Two video antennas ride behind a quadcopter's body, and one piece should hold both, spread apart, and survive crashes; 500 a year. It mounts on two round posts, 5 mm in diameter, at (54.3, ±21.4) from the craft's centre with the tail toward +x, in a bay 24 mm high, and goes on from above before the top deck is fitted. Antenna heads measure 14.8 to 15.2 mm across, their leads, with MMCX plugs, need a protected way forward, and propellers of 76.2 mm radius turn about (79, ±107.6).

A crash should bend this piece and not break it or the antenna, so it is moulded in TPU.

Two sleeves, 18 mm tall, slide over the posts. Each bore narrows from 5.4 mm at its ends to 4.8 mm at the middle, so only a short waist has to stretch over the post, and no screw is needed.

The two branches curve outward to 27.5 degrees each. Seen from above, the collars stay 6.9 mm clear of the propellers. Each branch is hollow for its lead and ends in a socket 7.5 mm deep, which tapers from 15 to 14.4 mm to grip the head. Loose cores form these spaces.

A crack would start in the crotch of the V, so a block 5 mm wide and 12 mm high fills it. The mould parts at the flat underside round the sleeves and webs. Along the branches it must climb to their widest line, 7.7 mm up, and at the collars to 10.2 mm, since a collar 18 mm wide can't be drawn through its 9 mm foot. Pockets keep the webs from being too thick.

CAD program (CadQuery, mm):

```python
"""Antenna holder."""

import cadquery as cq
import math

DRAFT = 1
POST_D = 5
POST_XS = (-33.5, 54.3)
POST_Y = 21.4
SLEEVE_D, SLEEVE_H = 8.6, 18
SLEEVE_MOUTH, SLEEVE_WAIST = POST_D + 0.4, POST_D - 0.2  # only the waist of each bore stretches over its post: about 50 N slide both on
WEB_H, WEB_FRONT = 13, [(52.5, 18.5, 0), (58, 9, 10), (58, 3, 0)]
WEB_FOOT, WEB_TOP = [(76, 7, 0), (62.5, 11.5, 9), (58, 22, 0)], [(66, 4, 0), (61.5, 10, 9), (57.5, 21, 0)]
WEB_POCKET, WEB_POCKET_W, WEB_POCKET_H = ((57.3, 16), (59.5, 11.7)), 2, 10.5  # cores the web from below
BRANCH_START, BRANCH_R, BRANCH_FROM, BRANCH_TO = (53, 4.2), 92, 3, 27.5
GUSSET_X, GUSSET = 65.5, (13, 5, 12)  # fills the crotch of the V, where a crack would start
BRANCH_SECTION = [(0, 4.5, 0), (8, 5.3, 2), (15.4, 1.9, 1)]  # (height, half width, radius)
DUCT_SECTION = [(1.2, 3.3, 1), (7.8, 4, 2), (14.2, 1, 0.5)]  # passes the lead with its MMCX plug
COLLAR_D, COLLAR_H, COLLAR_L, COLLAR_CONE, KEEL_SLOPE = 18, 10.2, 10.5, 2.5, 30
CREST_W, CREST_H = 2, 0.4
SOCKET_D, SOCKET_L, SOCKET_CONE = 15, 7.5, 1.8
SOCKET_FLOOR_D = 14.4  # the collar stretches over an antenna head of 14.8 to 15.2, and holds it with 15 to 65 N


def pairs(xs, y):
    """A left and a right place for each x."""
    return [(x, side * y) for x in xs for side in (-1, 1)]


def mirrored(half):
    """The other half of an outline that is symmetric about the x axis."""
    return [(x, -y, r) for x, y, r in reversed(half)]


def polar(r, angle):
    return r * math.cos(math.radians(angle)), r * math.sin(math.radians(angle))


def rounded(corners):
    """A sketch through corners (x, y, radius)."""
    points = [c[:2] for c in corners]
    sketch = cq.Sketch().polygon(points + points[:1])
    for x, y, r in corners:
        if r:
            sketch = sketch.vertices(cq.selectors.NearestToPointSelector((x, y, 0))).fillet(r).reset()
    return sketch


POSTS = pairs(POST_XS, POST_Y)


def across(angle):
    """The plane across the right branch, x upward, facing the mouth."""
    dx, dy = polar(BRANCH_R, angle - 90)
    return cq.Plane(
        origin=(BRANCH_START[0] + dx, BRANCH_START[1] + BRANCH_R + dy, 0),
        xDir=(0, 0, 1),
        normal=(*polar(1, angle), 0),
    )


def bent(section, start, end):
    """A section swept along the bend of the right branch."""
    return (
        cq.Workplane(across(start))
        .placeSketch(rounded(section + mirrored(section)))
        .revolve(end - start, (0, -BRANCH_R, 0), (1, -BRANCH_R, 0))
    )


def sleeve_pins():
    """The lower and the upper half of the right sleeve's bore."""
    return [
        cq.Solid.makeCone(foot / 2, top / 2, SLEEVE_H / 2, pnt=cq.Vector(*POSTS[-1], z))
        for z, foot, top in ((0, SLEEVE_MOUTH, SLEEVE_WAIST), (SLEEVE_H / 2, SLEEVE_WAIST, SLEEVE_MOUTH))
    ]


def web_core():
    (ax, ay), (bx, by) = WEB_POCKET
    return (
        cq.Workplane("XY")
        .center((ax + bx) / 2, (ay + by) / 2)
        .slot2D(
            math.hypot(bx - ax, by - ay) + WEB_POCKET_W,
            WEB_POCKET_W,
            math.degrees(math.atan2(by - ay, bx - ax)),
        )
        .extrude(WEB_POCKET_H, taper=DRAFT)
    )


def antenna_core():
    """The room in the right branch: the duct and the socket."""
    floor = COLLAR_L - SOCKET_L
    socket = cq.Solid.makeCone(
        SOCKET_FLOOR_D / 2, SOCKET_D / 2, SOCKET_L, pnt=cq.Vector(COLLAR_H, 0, floor)
    )
    cone = cq.Solid.makeCone(
        SOCKET_FLOOR_D / 2 - SOCKET_CONE,
        SOCKET_FLOOR_D / 2,
        SOCKET_CONE,
        pnt=cq.Vector(COLLAR_H, 0, floor - SOCKET_CONE),
    )
    place = across(BRANCH_TO).location
    return (
        bent(DUCT_SECTION, 0, BRANCH_TO + 3)
        .union(cq.Workplane(obj=socket.moved(place)))
        .union(cq.Workplane(obj=cone.moved(place)))
    )


neck = across(BRANCH_TO)
keel_top = COLLAR_H / 2
keel = [BRANCH_SECTION[0], (keel_top, BRANCH_SECTION[0][1] + keel_top * math.tan(math.radians(KEEL_SLOPE)), 0)]
crown = COLLAR_H + COLLAR_D / 2
crest = [(crown - CREST_H, CREST_W, 0), (crown - CREST_H, -CREST_W, 0), (crown + CREST_H, 0, 0.8)]

collar = (
    cq.Workplane(neck)
    .moveTo(COLLAR_H, 0)
    .circle(COLLAR_D / 2)
    .extrude(COLLAR_L)
    .edges("<X")
    .chamfer(COLLAR_CONE)
)
for outline in (keel + mirrored(keel), crest):
    collar = collar.union(
        cq.Workplane(neck)
        .workplane(offset=COLLAR_CONE)
        .placeSketch(rounded(outline))
        .extrude(COLLAR_L - COLLAR_CONE)
    )

branch_end = (
    cq.Workplane(neck)
    .placeSketch(rounded(BRANCH_SECTION + mirrored(BRANCH_SECTION)))
    .extrude(COLLAR_CONE)
)
web = (
    cq.Workplane("XY")
    .placeSketch(
        rounded(WEB_FRONT + WEB_FOOT),
        rounded(WEB_FRONT + WEB_TOP).moved(cq.Location(cq.Vector(0, 0, WEB_H))),
    )
    .loft(ruled=True)
)
gusset = cq.Workplane("XY", origin=(GUSSET_X, 0, 0)).box(*GUSSET, centered=(True, True, False))
sleeve = cq.Workplane("XY").moveTo(*POSTS[-1]).circle(SLEEVE_D / 2).extrude(SLEEVE_H, taper=DRAFT)

holder = (
    collar.union(branch_end)
    .union(bent(BRANCH_SECTION, BRANCH_FROM, BRANCH_TO))
    .union(web)
    .union(gusset)
    .union(sleeve)
    .intersect(cq.Workplane("XY").box(400, 200, 200, centered=(True, False, True)))
)
for pin in sleeve_pins():
    holder = holder.cut(cq.Workplane(obj=pin))
holder = holder.cut(web_core()).cut(antenna_core())

result = holder.mirror("XZ", union=True)
```
